Needed: 200,000 a year of the top cover of a toy quadcopter, which also holds its four motors. Sizes in mm from the middle of the circuit board's top face, z up, rear -y.

- Motors: 6.0 cans, 23.5 out on the diagonals, tops at z 3.6, with a 2.0 nose. Each lifts up to 0.08 N and twists with 0.4 mN m. Those at the rear right and front left turn clockwise and must be recognisable.
- Board: 0.8 thick, 2.6 holes 15.85 out. Below it the bottom cover has 2.5 seats, 0.7 deep. 1.2 screws come up through both, to z 2.3.
- Guard: sprung collars, 7.68 bore, stand round each motor from z 1.0 to 4.3. Barbs 1.0 wide pass 4.5 to 5.3 from its axis, 45° either side of the diagonal.
- Lights: LEDs 18.0 out; glued clear windows, 5.0 x 2.8 x 0.8, centred 16.3 out.
- Charge socket: 4.8 wide, 1.9 high, mouth at y -10.85.
- Propellers: stems end at z 4.9, blades at z 7.3.

High-impact polystyrene suits a thin cover that takes a press fit and glued windows. It is injection moulded with a 0.8 mm wall and 1° of draft, and the core forms the motor seats and screw pilots.

Each motor goes 3.6 mm into a cap. Four sharp ribs, 5.9 mm across their crests, flatten against the 6.0 mm can, so the grip depends less on the bore's tolerance than a plain press fit would. Lift pushes the can against the cap's end. Outside, the cap is 7.74 mm at its foot, 0.06 mm over the collar's bore, and a skirt at z 1.0 carries the collar.

Spigots of 2.4 mm go through the board into the seats below and locate all three pieces. With the bosses above them they give the screws 3.1 mm. The bosses stop at z 1.6, so that light from the LED passes over them to the window. Two ribs brace each arm from boss to cap. The crown reaches z 5.5, under the blades, and a raised dot marks each clockwise cap.

CAD program (CadQuery, mm):

```python
"""Upper shell."""

import math
import cadquery as cq

ARM = 23.5                                   # middle to motor shaft
ARM_ANGLES = (225, 315, 45, 135)             # rear left, rear right, front right, front left
CLOCKWISE = (False, True, False, True)       # seen from above
HALF_PITCH = ARM * math.cos(math.radians(45))
WAIST_AT, WAIST_R = 26.7, 16                 # the four arcs between the arms
WAIST_ANGLES = (0, 90, 180, 270)
BOARD_Z, BOARD_T = 11.4, 0.8
DECK_Z = BOARD_Z + BOARD_T
MOTOR_Z = 3.8
WALL = 0.8
DRAFT = 1
SCREW_ALONG = 15.85

CROWN = 5.5          # height over the rim
DOME_R = 92
HOOD_R = 5.1         # rounding of the hoods between the arms
ROOF_R = 7           # rounding across an arm
ROOF_LIFT = 0.2      # of that rounding over the dome: it leaves a strip of the dome on the arm
FLANK_LEAN = 22      # of the arms' sides
HOOD_ALONG = 9.6     # where the scallops end, along an arm
STEP_LEAN = 5        # of the steps there

RIM_LAND = 0.4
HOOD_PROUD, HOOD_HALF, HOOD_CORNER_R, HOOD_BLEND = 0.1, 4.5, 2.5, 2
POD_R = 4.75
LEAD_IN = 0.3
DOT_D, DOT_H, DOT_AT = 0.8, 0.2, 2.6         # raised dots pair the clockwise propellers with their motors
SKIRT_H, SKIRT_EDGE = 1.0, 0.3
CAP_R, CAP_EDGE, SHAFT_HOLE_D = 3.87, 0.6, 2.4
CAP_BORE_R, CRUSH_R, CRUSH_RIBS = 3.04, 2.95, 4      # sharp ribs, whose crests the 6 mm motor can flattens
BOSS_D, BOSS_H, BOSS_RIB, PILOT_D = 3.0, 1.6, 1.0, 0.95      # for a 1.2 thread-forming screw; it ends low, so that the light passes over it
SPIGOT_D, SPIGOT_H = 2.4, 1.5                # the boss goes on through the board into the lower shell, and locates both
ARM_CHANNEL = 3.2                            # between the two ribs that brace each arm from its boss to its cap
TOP_VENT = [(9.9, -1.55), (9.9, 1.55), (8.7, 1.55), (8.3, 0), (8.7, -1.55)]
VENT_SILL = 1.3
WINDOW_ALONG, WINDOW_T, GLUE_GAP = 16.3, 0.8, 0.03
WINDOW_TAPER, WINDOW_RAKE, WINDOW_LEDGE = 7, 6, 0.2      # its sides, raked toward the LED, and the ledges that it is glued on
WINDOW_OUTLINE = [(-2.5, 0), (-2.0, -1.4), (2.5, -1.2), (2.1, 0), (2.5, 1.2), (-2.0, 1.4)]
PORT_PLAY, PORT_SIDE_PLAY = 0.15, 0.35       # over and beside the charge socket
BOWL_DEPTH = 2.7
COLLAR_R = 4.5
CLAW_ANGLE = 45
BARB_W = 1.0
CAN_L = 12
PORT_W = 4.8
PORT_L = 4.3
PORT_H = 1.9
PORT_FACE = -10.85
SCREW_D = 1.2


def tan(degrees):
    return math.tan(math.radians(degrees))


def polar(radius, degrees):
    return radius * math.cos(math.radians(degrees)), radius * math.sin(math.radians(degrees))


def turned(tool, angles):
    """A copy of the tool at each angle about the z axis."""
    return cq.Workplane().newObject(
        [tool.val().moved(cq.Location((0, 0, 0), (0, 0, 1), angle)) for angle in angles]
    )


def on_arms(tool, along=0, z=0):
    """A copy of the tool on each arm, with x pointing outward."""
    return turned(tool.translate((along, 0, z)), ARM_ANGLES)


def cone(r1, r2, height):
    return cq.Workplane(obj=cq.Solid.makeCone(r1, r2, height))


def drafted(outline, z0, z1, lean=DRAFT):
    """The outline, true to size at z0, extruded to z1 with sides that lean out on the way (in, if lean is negative)."""
    end = outline.offset2D(abs(z1 - z0) * tan(lean), "intersection")[0]
    return cq.Workplane(obj=cq.Solid.makeLoft([outline.translate((0, 0, z0)), end.translate((0, 0, z1))], True))


def waist_cutter(inset):
    """What lies outside one hood, about the centre of its waist arc."""
    foot, r, top = WAIST_R - HOOD_PROUD + inset, HOOD_R - inset, CROWN + 2
    mid_x, mid_z = polar(r, 135)
    return (
        cq.Workplane("XZ")
        .moveTo(foot, RIM_LAND)
        .threePointArc((foot + r + mid_x, RIM_LAND + mid_z), (foot + r, RIM_LAND + r))
        .lineTo(foot + r + 1, RIM_LAND + r)
        .lineTo(foot + r + 1, top)
        .lineTo(0, top)
        .lineTo(0, -1)
        .lineTo(foot, -1)
        .close()
        .revolve(360, (0, 0, 0), (0, 1, 0))
    )


def flank_cutter(inset):
    """What lies outside the leaning flanks of the arms, about the centre of a waist arc."""
    foot, top = WAIST_R + inset, CROWN + 2
    land = RIM_LAND - inset * tan(FLANK_LEAN / 2)
    return (
        cq.Workplane("XZ")
        .polyline([(0, -1), (foot, -1), (foot, land), (foot + (top - land) * tan(FLANK_LEAN), top), (0, top)])
        .close()
        .revolve(360, (0, 0, 0), (0, 1, 0))
    )


def scallop_plan(inset):
    side, corner, far = HOOD_HALF - inset, (HOOD_ALONG - inset) * math.sqrt(2), HALF_PITCH + 1
    outline = (
        cq.Workplane()
        .polyline([(side, far), (side, corner - side), (corner - side, side), (far, side), (far, far)])
        .close()
        .val()
    )
    corners = sorted(outline.Vertices(), key=lambda vertex: vertex.Center().Length)[:2]
    return outline.fillet(HOOD_CORNER_R + inset, corners)


def scallop_cutter(inset):
    """All of the quarter x > 0, y > 0 that lies beyond the hoods and outside the arm."""
    r, centre = ROOF_R - inset, CROWN + ROOF_LIFT - ROOF_R
    eaves_y, eaves_z = polar(r, 10)
    arm = (
        cq.Workplane("YZ")
        .moveTo(-eaves_y, centre + eaves_z)
        .threePointArc((0, centre + r), (eaves_y, centre + eaves_z))
        .close()
        .revolve(math.degrees(math.asin((ARM + 3) / DOME_R)), (0, CROWN - DOME_R, 0), (1, CROWN - DOME_R, 0))
    )
    for angle in (-45, 45):
        arm = arm.cut(flank_cutter(inset).translate((*polar(WAIST_AT, angle), 0)))

    # the steps lean out on the way up
    z0, z1 = -0.1, CROWN + 1
    low = scallop_plan(inset).translate((0, 0, z0))
    high = scallop_plan(inset + (z1 - z0) * tan(STEP_LEAN)).translate((0, 0, z1))
    cutter = cq.Workplane(obj=cq.Solid.makeLoft([low, high], True))
    return cutter.cut(arm.rotate((0, 0, 0), (0, 0, 1), 45))


def hull_body(inset=0):
    """The body and arms of the shell, rim on z = 0; with an inset, the room inside them."""
    dome = (
        cq.Workplane()
        .sphere(DOME_R - inset)
        .rotate((0, 0, 0), (0, 1, 0), 90)
        .translate((0, 0, CROWN - DOME_R))
    )
    body = (
        cq.Workplane()
        .box(2 * HALF_PITCH, 2 * HALF_PITCH, CROWN + 1, centered=(True, True, False))
        .intersect(dome)
        .cut(turned(waist_cutter(inset).translate((WAIST_AT, 0, 0)), WAIST_ANGLES))
    )
    if not inset:
        body = body.faces("%SPHERE").edges().filter(lambda edge: edge.Length() > HALF_PITCH).fillet(HOOD_BLEND)
    return body.cut(turned(scallop_cutter(inset), WAIST_ANGLES))


def window_seat():
    """The middle of a light window's top face, leaning with the arm, in an arm's frame on the upper shell."""
    lean = math.asin(WINDOW_ALONG / DOME_R)
    return cq.Location((WINDOW_ALONG, 0, CROWN - DOME_R * (1 - math.cos(lean))), (0, 1, 0), math.degrees(lean))


def window_plan(depth, play):
    """A light window's outline, so deep under its top face."""
    outline = (
        cq.Workplane()
        .polyline([(x + depth * tan(WINDOW_RAKE), y) for x, y in WINDOW_OUTLINE])
        .close()
        .val()
    )
    return outline.offset2D(play - depth * tan(WINDOW_TAPER), "intersection")[0]


def window_wedge(play, above):
    sections = [window_plan(depth, play).translate((0, 0, -depth)) for depth in (-above, WINDOW_T)]
    return cq.Solid.makeLoft(sections, True)


def light_well():
    """The room between a window and the top of the screw's boss, in an arm's frame."""
    x, _, z = (window_seat() * cq.Location((0, 0, -WINDOW_T))).toTuple()[0]
    return drafted(window_plan(WINDOW_T, -WINDOW_LEDGE), z + 0.6, BOSS_H, -DRAFT).translate((x, 0, 0))


def dot():
    """It stands on z = 0, with a root in what lies under it."""
    return cone(DOT_D / 2 + DOT_H / 2, DOT_D / 2 - DOT_H / 2, 2 * DOT_H).translate((0, 0, -DOT_H))


def barb_ways():
    """Two grooves in the rim of a pod, for the barbs of the guard."""
    groove = drafted(cq.Workplane().rect(1, BARB_W + 0.3).val(), 0, BOWL_DEPTH)
    return turned(groove.translate((COLLAR_R + 0.45, 0, 0)), (-CLAW_ANGLE, CLAW_ANGLE))


def motor_cap(clockwise):
    top = MOTOR_Z + CAN_L - DECK_Z + WALL
    cap = (
        cq.Workplane("XZ")
        .lineTo(POD_R, 0)
        .lineTo(POD_R, SKIRT_H - SKIRT_EDGE)
        .tangentArcPoint((POD_R - SKIRT_EDGE, SKIRT_H), relative=False)
        .lineTo(CAP_R, SKIRT_H)
        .lineTo(CAP_R - (top - SKIRT_H) * tan(DRAFT), top)
        .lineTo(0, top)
        .close()
        .revolve(360, (0, 0, 0), (0, 1, 0))
        .edges(">Z")
        .fillet(CAP_EDGE)
        .cut(barb_ways())
    )
    if clockwise:
        cap = cap.union(dot().translate((DOT_AT, 0, top)))
    return cap


def upper_outside():
    """The upper shell as a solid, with all that is formed from above."""
    shell = hull_body()
    for angle, clockwise in zip(ARM_ANGLES, CLOCKWISE):
        shell = shell.union(motor_cap(clockwise).translate((ARM, 0, 0)).rotate((0, 0, 0), (0, 0, 1), angle))
    window = cq.Workplane(obj=window_wedge(GLUE_GAP, 0.3).moved(window_seat()))
    vent = drafted(cq.Workplane().polyline(TOP_VENT).close().val(), VENT_SILL, CROWN)
    spigot = cone(SPIGOT_D / 2 - SPIGOT_H * tan(DRAFT), SPIGOT_D / 2, SPIGOT_H)
    return (
        shell
        .cut(on_arms(window))
        .cut(on_arms(light_well()))
        .cut(turned(vent, (0, 90, 180)))
        .union(on_arms(spigot, SCREW_ALONG, -SPIGOT_H))
        .edges("<Z")
        .chamfer(LEAD_IN / 2)
    )


def upper_room():
    """The room inside the upper shell, with the ribbed motor seats, the screws' pilots and the socket's port."""
    depth = MOTOR_Z + CAN_L - DECK_Z
    rib_end = (
        cq.Workplane("XZ")
        .polyline([(-LEAD_IN, 0), (LEAD_IN, 0), (-LEAD_IN, 6 * LEAD_IN)])
        .close()
        .extrude(2 * LEAD_IN, both=True)
    )
    rib = (
        cq.Workplane(origin=(0, 0, LEAD_IN))
        .polyline([(0, 0), (LEAD_IN, -LEAD_IN), (LEAD_IN, LEAD_IN)])
        .close()
        .extrude(depth)
        .cut(rib_end)
    )
    pilot = (
        cq.Workplane("XZ")
        .polyline([(0, -SPIGOT_H), (SCREW_D / 2 + 0.05, -SPIGOT_H), (PILOT_D / 2, LEAD_IN - SPIGOT_H), (PILOT_D / 2, BOSS_H), (0, BOSS_H)])
        .close()
        .revolve(360, (0, 0, 0), (0, 1, 0))
    )
    seat = (
        cq.Workplane("XZ")
        .polyline([(0, 0), (CAP_BORE_R + LEAD_IN, 0), (CAP_BORE_R + (depth - LEAD_IN) * tan(DRAFT), LEAD_IN), (CAP_BORE_R, depth),
                   (SHAFT_HOLE_D / 2, depth), (SHAFT_HOLE_D / 2 - WALL * tan(DRAFT), depth + WALL), (0, depth + WALL)])
        .close()
        .revolve(360, (0, 0, 0), (0, 1, 0))
        .cut(turned(rib.translate((CRUSH_R, 0, 0)), [(180 + 360 * i) / CRUSH_RIBS for i in range(CRUSH_RIBS)]))
    )
    boss = cone(BOSS_D / 2, BOSS_D / 2 + CROWN * tan(DRAFT), CROWN)
    boss_rib = drafted(cq.Workplane().rect(BOSS_RIB, 2 * BOSS_D).val(), 0, CROWN)
    brace = drafted(cq.Workplane().rect(ARM - SCREW_ALONG, BOSS_D).val(), 0, CROWN)
    port = (
        cq.Workplane()
        .center(0, PORT_FACE + PORT_L / 2 - 0.3)
        .rect(PORT_W + 2 * PORT_SIDE_PLAY, PORT_L + 1.2)
        .extrude(PORT_H + PORT_PLAY, taper=3)
    )

    room = hull_body(WALL).cut(on_arms(boss, SCREW_ALONG)).cut(on_arms(boss_rib, SCREW_ALONG))
    for side in (-1, 1):
        room = room.cut(on_arms(brace.translate((0, side * (ARM_CHANNEL + BOSS_D) / 2, 0)), (SCREW_ALONG + ARM) / 2))
    return room.union(on_arms(seat, ARM)).union(on_arms(pilot, SCREW_ALONG)).union(port)


result = upper_outside().cut(upper_room())
```
